- Sits on the end of a trunking cover and holds a joint cover above and two steel guards in front.
- Datum: middle of the lower front edge; x across, y inward, z up.
- Below: a flat 3 mm cover with 9 mm holes at x = ±48.5, y = 13. Its side walls stand at x = ±61, with hooks in to ±59.5 from z = 21 to 24.
- Above, at z = 24: a 2 mm joint cover with M8x16 screws, plain and spring washers, at the same x and y. Its gasket needs a 2 mm deep seat, 111 mm wide to y = 7 and 84 mm wide to y = 16.
- In front: 2 mm guards, each with a slot 13 x 9 mm centred at x = ±27.5, z = 11, for an M8x20 screw with plain and spring washers. They must not slide toward x = 0, even when pushed with 150 N.
- 12,000 a year.

Seats, pockets and pegs would take long to mill 12,000 times a year, so the block is die cast in A380, then drilled and tapped.

It is 20 mm deep and 120 mm wide at the foot. It steps in to 116 mm above z = 20 and so slides in under the hooks. One M8 thread at each side runs through the full 24 mm. An M8x18 with two washers takes 11.4 mm from below and leaves 12.6 for the joint cover's screw, which needs 10.4.

The back is hollowed to keep the walls even. Two 17 mm bosses remain, with 13 mm of thread for the guard screws, and the front wall beside them is 4 mm. Both ends are cored from below. The side faces have 1.5° of draft and the cores 3°.

A 3 mm peg stands at the outer end of each slot. It stops the guard moving inward, and at 1.5 mm high it stays below the washer.

CAD program (CadQuery, mm):

```python
"""End block."""

from math import radians, tan
import cadquery as cq

COVER_WALL = 3
COVER_LIP = 27
EDGE_R = 0.5
SLOT_LENGTH, SLOT_X = 13, 27.5  # a guard's slot: length, and middle from x = 0
BLOCK_WIDTH, BLOCK_TOP_WIDTH, BLOCK_DEPTH = 120, 116, 20
BLOCK_HEIGHT, BLOCK_SHOULDER = COVER_LIP - COVER_WALL, 20
SEAT_DEPTH, SEAT_R = 2, 2.5  # seat for the joint cover's gasket
SEAT_FRONT, SEAT_BACK = (111, 7), (84, 16)  # width, reach
POCKET_WIDTH, POCKET_HEIGHT, POCKET_Z, POCKET_R = 84, 16, 11, 1.5
BLOCK_WALL, BOSS_D, BOSS_LENGTH = 4, 17, 13
CORE_SIZE, CORE_X, CORE_Y, CORE_DEPTH = (12, 5), 51, 4.5, 16
PEG_D, PEG_HEIGHT = 3, 1.5  # in the outer end of a guard's slot, under the washer
PEG_X = SLOT_X + (SLOT_LENGTH - PEG_D) / 2
DRAFT, CORE_DRAFT, CAST_R = 1.5, 3, 0.8
THREAD = 8
GUARD_SCREW_X, GUARD_SCREW_Z = 25.5, 11  # on the block
BLOCK_SCREW_X, BLOCK_SCREW_Y, BLOCK_MOUTH = 48.5, 13, 9
SIDES = (-1, 1)


def symmetric(right):
    """A whole outline from its right half."""
    return right + [(-x, *rest) for x, *rest in reversed(right)]


def block_casting():
    """The end block before its holes: front face on y = 0, standing on z = 0."""
    lean = tan(radians(DRAFT))
    block = (
        cq.Workplane("XZ")
        .polyline(symmetric([(BLOCK_WIDTH / 2, 0), (BLOCK_WIDTH / 2 - lean * BLOCK_SHOULDER, BLOCK_SHOULDER),
                             (BLOCK_TOP_WIDTH / 2 + lean * (BLOCK_HEIGHT - BLOCK_SHOULDER), BLOCK_SHOULDER),
                             (BLOCK_TOP_WIDTH / 2, BLOCK_HEIGHT)]))
        .close()
        .extrude(-BLOCK_DEPTH)
    )
    # Gasket seat, open to the front
    outline = cq.Sketch()
    for width, reach in (SEAT_FRONT, SEAT_BACK):
        outline = outline.rect(width, 2 * reach)
    outline = outline.clean().vertices().fillet(SEAT_R).reset()
    seat = (
        cq.Workplane("XY", origin=(0, 0, BLOCK_HEIGHT))
        .placeSketch(outline)
        .extrude(-SEAT_DEPTH, taper=CORE_DRAFT)
        .faces("<Z").edges().fillet(EDGE_R)
    )
    # Hollow back, down to the bosses of the guard screws
    pocket = (
        cq.Workplane("XZ", origin=(0, BLOCK_DEPTH, POCKET_Z))
        .placeSketch(cq.Sketch().rect(POCKET_WIDTH, POCKET_HEIGHT).vertices().fillet(POCKET_R).reset())
        .extrude(BLOCK_DEPTH - BOSS_LENGTH, taper=CORE_DRAFT)
    )
    # Deeper beside the bosses
    outline = (
        cq.Sketch()
        .rect(POCKET_WIDTH - 2 * POCKET_R, POCKET_HEIGHT - 2 * POCKET_R)
        .push([(side * GUARD_SCREW_X, GUARD_SCREW_Z - POCKET_Z) for side in SIDES])
        .circle(BOSS_D / 2, mode="s")
        .reset()
        .clean()
        .vertices().fillet(POCKET_R)
        .reset()
    )
    cells = (
        cq.Workplane("XZ", origin=(0, BOSS_LENGTH, POCKET_Z))
        .placeSketch(outline)
        .extrude(BOSS_LENGTH - BLOCK_WALL, taper=CORE_DRAFT)
        .faces("<Y").edges().fillet(CAST_R)
    )
    # Both ends are cored from below
    outline = (
        cq.Sketch()
        .push([(side * CORE_X, CORE_Y) for side in SIDES])
        .rect(*CORE_SIZE)
        .reset()
        .vertices().fillet(POCKET_R)
        .reset()
    )
    cores = (
        cq.Workplane("XY")
        .placeSketch(outline)
        .extrude(CORE_DEPTH, taper=CORE_DRAFT)
        .faces(">Z").edges().fillet(EDGE_R)
    )
    # Pegs stop the guards from sliding toward x = 0
    pegs = (
        cq.Workplane("XZ")
        .pushPoints([(side * PEG_X, GUARD_SCREW_Z) for side in SIDES])
        .circle(PEG_D / 2)
        .extrude(PEG_HEIGHT, taper=CORE_DRAFT)
    )
    return block.cut(seat).cut(pocket).cut(cells).cut(cores).union(pegs)


block = (
    block_casting()
    .copyWorkplane(cq.Workplane("XY", origin=(0, 0, BLOCK_HEIGHT)))
    .pushPoints([(side * BLOCK_SCREW_X, BLOCK_SCREW_Y) for side in SIDES])
    .cskHole(THREAD, BLOCK_MOUTH, 90)
)
guard_holes = (
    cq.Workplane("XZ")
    .pushPoints([(side * GUARD_SCREW_X, GUARD_SCREW_Z) for side in SIDES])
    .circle(THREAD / 2)
    .extrude(-BLOCK_DEPTH)
)

result = block.cut(guard_holes)
```
